Design the foot for a stackable battery box of about 117 kg. It carries the box on the floor, and locates it on the box below.

Datum is the case's flat underside, at the foot's axis. Above it is an M6 thread that starts 1.5 mm up and is 8 mm deep. On the box below, the foot drops into a round socket of 31 mm bore, 10 mm deep. That box's lid and screw heads stand up to 3.7 mm above the socket's rim and mustn't touch the case above. A self-adhesive rubber disc, 27 mm across and 2 mm thick, goes under the foot.

The lowest feet of a stack of three carry 900 N each, and take knocks from the side when a box is lowered into place. Indoor use; 12,000 a year.

Height comes first. With the 2 mm disc, a 13 mm foot stands 15 mm high. In a 10 mm socket that leaves 5 mm between the boxes, 1.3 mm more than lid and screw heads need.

A diameter of 28 mm gives 1.5 mm of play all round in the socket, so four feet find their sockets together while people hold the weight. Both outer edges have a 0.5 mm chamfer, which leaves a flat as wide as the 27 mm rubber disc.

The screw goes in from below. An 11 mm counterbore, 6.5 mm deep, hides the 6 mm head of an M6 cap screw, so the disc lies flat over it. The remaining web is 6.5 mm, and a 16 mm screw then uses the whole thread above.

All of this is round, so the foot is turned and drilled from 28 mm bright bar of free-cutting steel and parted off. It is blackened for indoor use.

CAD program (build123d, mm):

```python
"""Foot."""

from build123d import *

CLEAR = {3: 3.4, 4: 4.5, 5: 5.5, 6: 6.6, 8: 9}  # clearance holes by thread
FOOT_D = 28
FOOT_H = 13
FOOT_BORE, FOOT_WEB, FOOT_EDGE = 11, 6.5, 0.5
UNDER = (Align.CENTER, Align.CENTER, Align.MAX)

with BuildPart() as foot:
    Cylinder(FOOT_D / 2, FOOT_H, align=UNDER)
    chamfer(foot.edges().filter_by(GeomType.CIRCLE), FOOT_EDGE)
    with Locations(Plane((0, 0, -FOOT_H), z_dir=(0, 0, -1))):
        CounterBoreHole(CLEAR[6] / 2, FOOT_BORE / 2, FOOT_H - FOOT_WEB)

result = foot.part
```
